Motor leads end here, and a driver board plugs on from behind. Positions are x, y from the motor's axis; heights run forward from the rear plate's inner face.

- Rear plate: 1.5 mm thick here, with a round-ended window of 28.7 x 6.2 mm, long in y, centred at (15, -14.25).
- Two 2.2 mm tapping screws come through the plate at (21, -15) and (21, -22), and reach 4.5 mm.
- Three phase pins at x = 15, y = -11.5, -18.5 and -25.5: tails of 2.5 mm with a waist of 2.1 mm, and a 4.5 mm collar whose front face lies at -2 mm.
- Two 1 mm pins at x = 15, y = -6 and -3.
- Phase leads arrive from +x and must stay apart.
- Rotor at 5.5 mm; bearing hub of 21 mm on the axis.
- Plugging pushes the pins forward. Flame resistant, up to 80 °C; 1,000 a year.

Five pins must be held in line, insulated from each other and tight against push and pull, so the header is moulded round them. PBT-GF30 V0 gives insulation, stiffness and flame resistance.

A nose of 28.5 x 6 mm fills the window with 0.1 mm of play and locates the header. It is 2 mm deep, so it ends on the phase pins' collars, which pass the plugging force into it. Plastic flows into the phase pins' waists and holds them when the board is pulled off. The two 1 mm pins are plain: only the grip of the shrunk plastic, over 3.5 mm, holds them against push and pull.

A flange 1.5 mm thick overlaps the nose by 1 mm all round and seats on the plate. It widens on the +x side to carry two screw bosses, 4.6 mm across and 3 mm high, with 1° of draft. Pilot holes of 1.75 mm take the screws over their full reach of 4.5 mm, and the bosses end 1 mm below the rotor. They stand between the rows of the phase pins, so they also part the three leads.

The model, in CadQuery:

```python
"""Lead header. Moulded round its five pins, onto which the board plugs. Its nose shuts the rear plate's window.

z = 0 is the nose's rear end, 2 behind the plate's inner face.
"""

import cadquery as cq

EDGE = 0.5
HEADER_X = 15
NOSE_W = 6
NOSE_H = 2
HEADER_T = 1.5
HEADER_RIM = 1
HEADER_SCREW_X = 21
HEADER_PILOT_D = 1.75
HEADER_BOSS_D = 4.6
HEADER_BOSS_H = 3
DRAFT = 1
WAIST_D, WAIST_Z, WAIST_W = 2.1, 1.2, 1.1
TAIL_D = 2.5
NTC_PIN_D = 1
NTC_PIN_Y = (-6, -3)
FET_Y = (-11.5, -18.5, -25.5)

PHASE_PINS, NTC_PINS = [(HEADER_X, y) for y in FET_Y], [(HEADER_X, y) for y in NTC_PIN_Y]
HEADER_SCREWS = [(HEADER_SCREW_X, (a + b) / 2) for a, b in zip(FET_Y, FET_Y[1:])]  # their bosses part the phase leads


def header_nose(z, more=0.0):
    """Round the row of pins, with more on each side."""
    width = NOSE_W + 2 * more
    return (
        cq.Workplane("XY", origin=(HEADER_X, (FET_Y[-1] + NTC_PIN_Y[-1]) / 2, z))
        .slot2D(NTC_PIN_Y[-1] - FET_Y[-1] + width, width, 90)
    )


HEADER_TOP = NOSE_H + HEADER_T

first, last = HEADER_SCREWS
nose = header_nose(0).extrude(NOSE_H).faces("<Z").edges().chamfer(EDGE)
flange = header_nose(NOSE_H, HEADER_RIM).extrude(HEADER_T)
screw_flange = (
    cq.Workplane("XY", origin=(HEADER_SCREW_X - NOSE_W / 2, (first[1] + last[1]) / 2, NOSE_H))
    .rect(NOSE_W + HEADER_BOSS_D + HEADER_RIM, first[1] - last[1] + HEADER_BOSS_D + HEADER_RIM)
    .extrude(HEADER_T)
    .edges("|Z")
    .fillet((HEADER_BOSS_D + HEADER_RIM) / 2)
)
bosses = (
    cq.Workplane("XY", origin=(0, 0, HEADER_TOP))
    .pushPoints(HEADER_SCREWS)
    .circle(HEADER_BOSS_D / 2)
    .extrude(HEADER_BOSS_H, taper=DRAFT)
)

# The waist keys each phase pin in the header
pin = (
    cq.Workplane("XY")
    .circle(TAIL_D / 2)
    .extrude(WAIST_Z)
    .faces(">Z")
    .workplane()
    .circle(WAIST_D / 2)
    .extrude(WAIST_W)
    .faces(">Z")
    .workplane()
    .circle(TAIL_D / 2)
    .extrude(HEADER_TOP - WAIST_Z - WAIST_W)
)

header = nose.union(flange.union(screw_flange)).union(bosses)
for x, y in PHASE_PINS:
    header = header.cut(pin.translate((x, y, 0)))

top = cq.Workplane("XY", origin=(0, 0, HEADER_TOP + HEADER_BOSS_H))
for points, d in ((NTC_PINS, NTC_PIN_D), (HEADER_SCREWS, HEADER_PILOT_D)):
    header = header.copyWorkplane(top).pushPoints(points).hole(d)

result = header
```
